- The underside and ends of a strip heater that warms plates from above. It must let the heat down and keep fingers out (12 mm test finger).
- Datum: middle of the housing's top. The housing is an aluminium channel, open below and at its ends: 1,220 mm long, 146.4 mm wide inside, its top wall's underside 1.8 mm down, its lower edges 65 mm down.
- Four 4.2 mm screws come down through that top at x = ±595, y = ±37.5.
- An arched reflector, 1,040 mm long, stands on it, its edges 72 mm from the centre line.
- Partitions stand at x = ±520. The right one stays in for good; the left takes two 4.2 mm screws from below at x = -529, y = ±37.5.
- The element, 40 mm down, has a 12 mm collar and must draw out to the left. A snap-in stainless plug, made for a 12.5 mm hole, shuts the opening that it leaves by.
- Element surface 650 °C, 850 W; grease and steam. 1,200 a year.

So near a 650 °C element, aluminium would soften, so I use 1.2 mm stainless 430. It stands the heat, and expands less and costs less than 304.

One laser-cut strip, 146 mm wide, is folded into a long tray: bottom, two ends, and a 25 mm lip at the top of each end. The lips take the housing screws, so nothing shows from the front.

The slots are 46 × 11.5 mm, just under the test finger, in a grid of twenty by ten. Webs of 2 and 4 mm leave about 66 % of the bottom open between the partitions. So slotted, the sheet is limp. The grid therefore stops 6.5 mm short of each long edge, where the arched reflector is welded and stiffens it.

That holds the edges, but not the 2 mm webs, so the slots are short. Slots of 96 mm would leave 70 % open, but over that length 9 N sideways bends a web by 0.25 mm, and two webs bent so make the slot 12 mm wide: a light push would wedge the test finger in, toward the element. Over 46 mm a web is nine times as stiff. Even if the finger's taper turns the usual 10 N push into 40 N on each web, the slot opens by 2 × 0.13 mm, to under 11.8 mm, and the finger stays out.

A 12.5 mm hole in the left end, 40 mm down, lets the element's collar through. It would let the test finger in too, so the plug must be in it whenever the warmer is on. Two 4.5 mm holes take the left partition's screws.

The model, in CadQuery:

```python
"""Warmer guard. The bottom and both ends of the warmer. Its slots leave two thirds of the bottom open between the partitions."""

import cadquery as cq

PLATE = 1.2
CLEAR = 4.5
PILOT = 3.2
PANEL_HOLE = 12.5
WARMER_L = 1220
WARMER_D = 150
WARMER_H = 65
WARMER_T = 1.8
END_BAY = 90
ELEMENT_Z = -40
BULKHEAD_FOOT = 15
HANGER_IN = 15
INNER_D = WARMER_D - 2 * WARMER_T - 0.4
BULKHEAD_X = WARMER_L / 2 - END_BAY
SIDES = (-1, 1)
HANGER_SCREWS = [(s * (WARMER_L / 2 - HANGER_IN), t * WARMER_D / 4) for s in SIDES for t in SIDES]
BULKHEAD_SCREWS = [(6 - BULKHEAD_FOOT - BULKHEAD_X, s * WARMER_D / 4) for s in SIDES]


def tube(length, height, r):
    """Block with its length along X and its edges along Y rounded, centred on the guard's section."""
    return (
        cq.Workplane("XY", origin=(0, 0, -(WARMER_H + WARMER_T) / 2))
        .box(length, INNER_D, height)
        .edges("|Y")
        .fillet(r)
    )


height = WARMER_H - WARMER_T
guard = tube(WARMER_L, height, 2 * PLATE).cut(tube(WARMER_L - 2 * PLATE, height - 2 * PLATE, PLATE))

# Open top, between the two lips
gap = WARMER_L + 2 * (5 - 2 * HANGER_IN)
guard = guard.cut(cq.Workplane("XY", origin=(0, 0, -WARMER_T)).box(gap, INNER_D + 2, 4 * PLATE))

# Vents, short so that a finger can't spread the webs between them
bottom = cq.Workplane("XY", origin=(0, 0, -WARMER_H))
guard = guard.cut(bottom.rarray(50, 13.5, 20, 10).slot2D(46, 11.5).extrude(4, both=True))

# Screw holes
guard = guard.cut(cq.Workplane("XY").pushPoints(HANGER_SCREWS).circle(PILOT / 2).extrude(-8))
guard = guard.cut(bottom.pushPoints(BULKHEAD_SCREWS).circle(CLEAR / 2).extrude(8))

# Panel hole in the left end
guard = guard.cut(
    cq.Workplane("YZ", origin=(-WARMER_L / 2, 0, ELEMENT_Z)).circle(PANEL_HOLE / 2).extrude(8)
)

result = guard
```
